Servo motors on a robot's two largest joints hang on a plate behind the casting. A pair of these parts holds each plate at its distance and is the motor's main path for heat.

- Distance from casting to plate: 36 mm.
- Datum: joint axis. The reducer's Ø90 body lies inside the pair; the machined seat on the casting ends at radius 56.
- Screws: M4 from both ends, at radius 50.5, 30° either side of the part's middle. The middles stand at 75 and -75° from the line to the motor.
- A belt runs between the two, up to 29.5 mm either side of that line.
- Motor: 1.7 kg, about 2 N m at peak.
- Thermal resistance of a pair: under 0.3 K/W, joints not counted.
- It must also carry earth current.
- Quantity: 4,000 a year.

Heat decides the shape. Four round aluminium posts of Ø10 would have 314 mm² of section and a resistance of 0.036 / (167 × 0.000314) = 0.69 K/W, over twice the limit.

I fill the room round the reducer instead. Each part is a piece of a ring from radius 45.5 to 55, about 71° long, with some 590 mm² of section. A pair then gives 0.036 / (167 × 0.00118) = 0.18 K/W.

The inner face clears the reducer's body by 0.5 mm. The ends stop short of the belt, and their corners are rounded at 3.5 mm.

It is milled from 6061-T6 bar in two set-ups and left bare, since paint or anodising would hinder heat and earth current. Each end has two M4 threads 12 mm deep, which leaves solid metal between the opposed holes.

The model, in CadQuery:

```python
"""Motor spacer 25."""

import math
import cadquery as cq

# Drive
BODY = 90
SPREAD = 30

# Spacer
LENGTH = 36
INNER = 0.5
OUTER = 10
SCREW = 5.5
END = 5

# Tapped holes
M = 4
PITCH = 0.7
DEPTH = 12


def polar(r, angle, x=0, y=0):
    return x + r * math.cos(math.radians(angle)), y + r * math.sin(math.radians(angle))


def sector(inner, outer, start, end, radius):
    """The outline of a piece of a ring."""
    low, high = (math.degrees(math.asin(radius / r)) for r in (inner + radius, outer - radius))
    return [(*polar(inner + radius + 0.05, start + low), radius), (*polar(outer - radius + 0.05, start + high), radius), (0, 0, outer),
            (*polar(outer - radius + 0.05, end - high), radius), (*polar(inner + radius + 0.05, end - low), radius), (0, 0, -inner)]


def arcs(outline):
    """Start, middle and end of the arc on each circle of an outline."""
    normals = [math.degrees(math.atan2(b[1] - a[1], b[0] - a[0]) - math.acos((a[2] - b[2]) / math.dist(a[:2], b[:2])))
               for a, b in zip(outline, outline[1:] + outline[:1])]
    found = []
    for (x, y, r), start, end in zip(outline, normals[-1:] + normals[:-1], normals):
        sweep = (end - start) % 360 if r > 0 else -((start - end) % 360)
        found.append([polar(r, start + sweep * part, x, y) for part in (0, 0.5, 1)])
    return found


def flat(outline, thickness):
    """A flat plate on z = 0."""
    first, *others = arcs(outline)
    plate = cq.Workplane("XY").moveTo(*first[0]).threePointArc(first[1], first[2])
    for start, middle, end in others:
        plate = plate.lineTo(*start).threePointArc(middle, end)
    return plate.close().extrude(thickness)


def drill_point(d, angle=140):
    return d / 2 / math.tan(math.radians(angle / 2))


def tapped(m, pitch, depth):
    """The solid that a tapped hole takes away, down from z = 0."""
    r = m / 2
    core = r - pitch / 2
    drilled = depth + 3 * pitch
    profile = [(0, -drilled - drill_point(2 * core)), (core, -drilled), (core, -depth), (r, -depth), (r, 0), (0, 0)]
    return cq.Workplane("XZ").polyline(profile).close().revolve(360, (0, 0), (0, 1)).val()


body = BODY / 2
half = SPREAD + math.degrees(END / (body + SCREW))
spacer = flat(sector(body + INNER, body + OUTER, -half, half, 3.5), LENGTH)

# Plate screws above, seat screws below
holes = [polar(body + SCREW, side * SPREAD) for side in (-1, 1)]
hole = tapped(M, PITCH, DEPTH)
above = cq.Plane((0, 0, LENGTH), (1, 0, 0), (0, 0, 1))
below = cq.Plane((0, 0, 0), (1, 0, 0), (0, 0, -1))
for plane in (above, below):
    spacer = spacer.cut(cq.Workplane(plane).pushPoints(holes).eachpoint(lambda loc: hole.moved(loc)))

result = spacer
```
